- Pulls a pack of compression springs inside a closed barrel, to take weight off a robot's shoulder.
- Datum: the end face of the eye's shank, into which an M16 stud leads. The floor of the spring plate's recess lies 566 mm behind it; the recess is 25 mm wide and 5 mm deep, and an M16 screw comes through it.
- Between them the rod slides in an oil-filled bronze bush, 25 H7 and 40 mm long, and through a wiper. Bush and wiper touch it from 8 to 330 mm behind the datum.
- Pull: 1.9 kN with the arm upright, 6.8 kN on its stop. Stroke 270 mm, several times a minute, two shifts a day.
- Cardboard dust outside the wiper.
- The spring plate's screw must be tightened hard before the springs go on.
- 300 a year.

Wear in the bush matters more than strength here. I start from hardened 25 mm shaft steel, face it to 566 mm, and grind it to 24.94 mm. Then 15 µm of hard chrome brings it to 24.97, an f7 fit in the H7 bush, with a surface that dust doesn't score easily.

Each end has an M16 thread, 28 mm deep. The steel left round the thread is 287 mm², so 6.8 kN gives 24 MPa. The ends taper over 3 mm, to enter bush and wiper without cutting them.

A round rod can't be gripped on its chrome for tightening, so an 8 mm cross hole takes a hardened pin. A class 8.8 screw of M16 wants about 210 Nm. On the long arms of a tommy bar that would bend 8 mm of steel at some 2,000 MPa, even with both ends held. So the pin's ends must rest on a steel block, at most 4 mm from the rod: each then bears 6.4 kN, and the pin bends at about 730 MPa, which hardened steel stands. The hole sits 55 mm from the spring end, which never reaches the bush, and the section there is no weaker than at the threads.

The model, in FreeCAD:

```python
"""Balancer rod. Its spring end lies on z = 0 and z points to the eye, so the datum, the end face of the eye's shank, is at z = 566."""

import math
import FreeCAD as App
import Part
from FreeCAD import Vector

PITCH = {3: 0.5, 4: 0.7, 5: 0.8, 6: 1, 8: 1.25, 10: 1.5, 12: 1.75, 16: 2, 20: 2.5}
CORE = {3: 2.5, 4: 3.3, 5: 4.2, 6: 5, 8: 6.8, 10: 8.5, 12: 10.2, 16: 14, 20: 17.5}


def turned(profile):
    """A body of revolution about z from its section (r, z)."""
    points = [Vector(r, 0, z) for r, z in profile]
    face = Part.Face(Part.makePolygon(points + points[:1]))
    return face.revolve(Vector(0, 0, 0), Vector(0, 0, 1), 360)


def pointed(d, depth):
    """The end of a drilled hole, from the axis outward."""
    return [(0, -depth - d / 2 * math.tan(math.radians(20))), (d / 2, -depth)]


def tapped(way, spot, d, depth):
    r, top = d / 2, 0.01
    section = [*pointed(CORE[d], depth + 3 * PITCH[d]), (CORE[d] / 2, -depth), (r, -depth), (r, top), (0, top)]
    tool = turned(section)
    tool.Placement = App.Placement(spot, App.Rotation(Vector(0, 0, 1), way))
    return tool


ROD_BAR = 25
ROD_D = 24.94
ROD_L = 566
BALANCER_ROD = [(0, 0), (11.6, 0), (ROD_D / 2, 3), (ROD_D / 2, ROD_L - 3), (11.6, ROD_L), (0, ROD_L)]
BALANCER_ROD_CUTS = [
    tapped(Vector(0, 0, -1), Vector(0, 0, 0), 16, 28),
    tapped(Vector(0, 0, 1), Vector(0, 0, ROD_L), 16, 28),
    # a hardened pin, supported close beside the rod, holds it for tightening
    Part.makeCylinder(8 / 2, ROD_BAR + 2, Vector(-ROD_BAR / 2 - 1, 0, 55), Vector(1, 0, 0)),
]

part = turned(BALANCER_ROD)
for tool in BALANCER_ROD_CUTS:
    part = part.cut(tool)

result = part.removeSplitter()
Part.show(result)
```
